Between the elbow and the first wrist joint of a small robot arm, one link carries up to 70 N m of bending or twist and lets four wires with their plugs pass inside. It joins two equal ports that face each other, 124.2 mm apart. Each port is Ø57 inside and 7 mm deep, with a lip of Ø61.6 outside. Six M3 × 8 countersunk screws come in radially through the lip, 3.5 mm behind its face, every 60° from 0°; their tips end at a radius of 22.6 mm. A notch 3.1 mm wide in each lip fixes the angle, at +30° on one port and −30° on the other, seen from the same end. A sealing ring of Ø61.6 bore slides over each seam and needs 1.8 mm of seat on this link. Indoors, IP54, 4,000 a year.

Bending doesn't decide the wall here. At Ø54 outside and Ø45 inside, 70 N m gives 70,000 × 27 / 216,000 = 9 MPa. The screws decide the bore: their tips end at a radius of 22.6 mm, and a Ø45 bore keeps them out of the wires. It also leaves 6 mm of wall in the spigots for the M3 threads.

The piece is round throughout, so it is turned from thick extruded 6061-T6 tube, tapped in a jig and anodised. Each end has a Ø56.96 spigot, 7.3 mm long: 7 mm fill the port, and 0.3 mm keep the port's lip clear of the step behind it, so that the spigot seats on the port's floor. Next to it a Ø61.6 track, 1.8 mm long, takes the sealing ring.

Beyond the track the ends flare to Ø64, which gives the ring a shoulder. Blended cones lead down to Ø54 and save weight where no screws are. A reamed 2.98 mm hole in each spigot takes a pressed 3 mm pin, which slides into the port's notch.

The part in OpenSCAD (millimetres):

```openscad
// Forearm tube.

$fn = 192;

FOREARM = 213.2;
SINK = 0.2;
GAP = 0.3;  // between two links, under the band
BAND_STEP = 1.2;  // a port's lip is turned down by this for the two rings
TRACK = 1.8;
PLAY = 0.02;  // on the radius of pilots and bonded seats
PIN_PRESS = 0.02;  // a pressed pin's hole is reamed so much under
LEAD_IN = 0.4;

// Small joint
R = 32;  // barrel
PORT = 39.5;  // axis to the port's face
LIP = 7;  // length of the port's lip
BORE = 28.5;  // radius of the port's bore
SEAM_SCREW = 3;
SEAM_COUNT = 6;
LIP_R = R - BAND_STEP;
SPIGOT_R = BORE - PLAY;

SEAM_THREAD = 7;
KEY_D = 3;
KEY_HOLE = 6.5;
ELBOW_TUBE_PORT = 49.5;
FOREARM_LENGTH = FOREARM - ELBOW_TUBE_PORT - PORT;
FOREARM_D = 54;
FOREARM_BORE = 45;
FOREARM_FLARE = 6;
TUBE_LAND = 3.5;
TUBE_BLEND = 5;
RIM_BLEND = 2;

function arc(centre, r, from, to, steps = 16) =
    [for (i = [0:steps]) let (a = from + (to - from) * i / steps) centre + r * [cos(a), sin(a)]];

function reversed(points) = [for (i = [len(points) - 1:-1:0]) points[i]];

// Half section of one flared end; its spigot lies in a port whose face is at z = 0.
function tube_end() =
    let (slope = atan((R - FOREARM_D / 2) / FOREARM_FLARE), t = tan(slope / 2))
    concat(
        [[FOREARM_BORE / 2, -LIP], [SPIGOT_R - LEAD_IN, -LIP], [SPIGOT_R, LEAD_IN - LIP], [SPIGOT_R, GAP],
         [LIP_R, GAP], [LIP_R, GAP + TRACK], [R, GAP + TRACK]],
        arc([R - RIM_BLEND, TUBE_LAND - RIM_BLEND * t], RIM_BLEND, 0, slope),
        arc([FOREARM_D / 2 + TUBE_BLEND, TUBE_LAND + FOREARM_FLARE + TUBE_BLEND * t], TUBE_BLEND, 180 + slope, 180)
    );

// A tube with two flared ends; its spigots lie in ports whose faces are at z = 0 and z = length.
module tube_body(length) {
    rotate_extrude()
        polygon(concat(tube_end(), [for (p = reversed(tube_end())) [p[0], length - p[1]]]));
}

// A hole into the spigot, square to its surface.
module spigot_hole(d, depth, angle) {
    rotate([0, 0, angle])
        translate([SPIGOT_R - depth, 0, -LIP / 2])
            rotate([0, 90, 0])
                cylinder(d = d, h = depth + SINK, $fn = 96);
}

module seam_holes() {
    for (k = [0:SEAM_COUNT - 1])
        spigot_hole(SEAM_SCREW, SEAM_THREAD, 360 * k / SEAM_COUNT);
    // the key, between the first two screws
    spigot_hole(KEY_D - PIN_PRESS, KEY_HOLE, 180 / SEAM_COUNT);
}

module arm_tube(length) {
    difference() {
        tube_body(length);
        seam_holes();
        translate([0, 0, length])
            rotate([180, 0, 0])
                seam_holes();
    }
}

arm_tube(FOREARM_LENGTH);
```
